At the top of each wheel spring, a nut on a threaded rod sets the preload. We need the piece between nut and spring.

From the rod's axis outward: the rod is M10; the nut is 16 across flats and bears from above; the spring is 40 outside and 33.6 inside. A rubber buffer, 25 across, sits on the rod inside the spring and pushes up against this piece when the wheel reaches its upper stop.

Force is 116 N at rest, 150 N at the top of travel, and up to 730 N in a hard knock. The piece must slide along the rod while the nut is run down 54 mm, and keep the spring centred. The vehicle works indoors. 240 a year.

Everything about this piece is round, so it is turned from S235 bar, spigot first, and parted off, then tumbled and zinc-plated.

A flange 44 across covers the 40 mm spring with 2 to spare all round. Below it a 32 mm spigot, 5 long, enters the coil with 0.8 of clearance to each side and keeps it centred. Its edge has a 0.5 chamfer so that it finds the spring easily.

The flange needs only 4 mm. Inside the spigot the metal is 9 thick, and the wire's middle lies just 2.4 outside it, so the spring hardly bends the flange. The buffer bears on the spigot's flat end, in line with the nut, and its knock passes through the thick part.

An 11 mm bore slides freely over the M10 thread.

CAD program (build123d, mm):

```python
"""Spring cap."""

from build123d import *

LEAD_IN = 0.5
SPRING_CAP_D = 44
SPRING_CAP_T = 4
SPIGOT_D = 32
SPIGOT_L = 5
ROD_D = 10
CLEAR = {3: 3.4, 4: 4.5, 5: 5.5, 6: 6.6, 8: 9, 10: 11}
UP, DOWN = (Align.CENTER, Align.CENTER, Align.MIN), (Align.CENTER, Align.CENTER, Align.MAX)

with BuildPart() as cap:
    Cylinder(SPRING_CAP_D / 2, SPRING_CAP_T, align=UP)
    Cylinder(SPIGOT_D / 2, SPIGOT_L, align=DOWN)
    chamfer(cap.edges().filter_by(GeomType.CIRCLE).sort_by(Axis.Z)[0], LEAD_IN)
    Hole(CLEAR[ROD_D] / 2)

result = cap.part
```
